Hot steel blanks rest on two fixed fingers while a swinging jaw presses on them from above. This is the fixed finger, one under each tong.

- Datum: the centre of the tong's four M6 screws, which lie at ±12 mm along the finger and ±20 mm across. They come from below, through the finger and a 12 mm plate. The tong's foot is 38 × 56 mm.
- The blank touches only hardened pins with M6 studs, 10 mm long. They stand at 83, 138 and 193 mm forward, opposite those of the jaw.
- Loads downward, with the blank's weight tripled for fast stops: 170 N on the outermost pin and 300 N on the innermost.
- The finger enters the press, so it should be narrow and flat toward its tip.
- Radiant heat and scale; paint would burn off.
- 800 a year.

Heat and scale rule out paint, and aluminium would soften so near the blank. I take stainless 304 plate, cut by laser, with the holes drilled and tapped in a jig.

The root is 56 mm wide, like the tong's foot, to take the four screws. From there the finger narrows to 24 mm and tapers to 18 mm at the tip, so it hides little of the blank and fits between the press tools. A 20 mm radius eases the change of width.

The neck, 53 mm forward of the datum, decides the thickness. The outermost pin acts there on 140 mm and the innermost on 30 mm, together 33 N m. With 24 × 10 mm the section modulus is 400 mm³ and the stress about 80 MPa, which leaves a margin for warm steel. At the innermost pin's hole it is lower. Ten millimetres also hold the pins' studs over their full length.

CAD program (FreeCAD, mm):

```python
"""Lower finger. The origin lies on its underside, 117 mm behind the centre of the tong's four screws; +X points to the tip, and the pins stand on the face at z = 10."""

import math
import FreeCAD as App
import Part
from FreeCAD import Vector


def corners_of(x, y):
    return [(x, y), (-x, y), (-x, -y), (x, -y)]


CLEARANCE = {3: 3.4, 4: 4.5, 5: 5.5, 6: 6.6, 8: 9, 10: 11, 12: 13.5, 16: 17.5, 20: 22, 24: 26}  # ISO 273


def outline(corners):
    """A face through corners (x, y, radius)."""
    points, ends, edges = [Vector(x, y, 0) for x, y, radius in corners], [], []
    for k, (corner, here) in enumerate(zip(corners, points)):
        radius = corner[2]
        before = (points[k - 1] - here).normalize()
        after = (points[(k + 1) % len(points)] - here).normalize()
        half = before.getAngle(after) / 2
        reach, rise = radius / math.tan(half), radius / math.sin(half) - radius
        ends.append((here + before * reach, here + (before + after).normalize() * rise, here + after * reach))
    for arc, following in zip(ends, ends[1:] + ends[:1]):
        edges.append(Part.Arc(*arc).toShape())
        edges.append(Part.LineSegment(arc[-1], following[0]).toShape())
    return Part.Face(Part.Wire(edges))


def drill(spots, d, depth):
    """Tools for a group of through holes. A thread is drawn at its major diameter."""
    return [Part.makeCylinder(d / 2, depth, Vector(x, y, 0)) for x, y in spots]


TONG_X = 117
TONG_SPOTS = [(TONG_X + x, y) for x, y in corners_of(12, 20)]
TONG_LENGTH = 38
FINGER_THICK = 10
FINGER_END = 320
PAD_SPOTS = [(x, 0) for x in (200, 255, 310)]
LOWER_FINGER = [(x, side * y, r) for side in (1, -1) for x, y, r in [(FINGER_END, 9, 5), (170, 12, 20), (138, 28, 10), (TONG_X - TONG_LENGTH / 2, 28, 4)][::side]]
LOWER_FINGER_HOLES = drill(TONG_SPOTS, CLEARANCE[6], FINGER_THICK) + drill(PAD_SPOTS, 6, FINGER_THICK)

piece = outline(LOWER_FINGER).extrude(Vector(0, 0, FINGER_THICK))
piece = piece.cut(LOWER_FINGER_HOLES)

result = piece
Part.show(result)
```
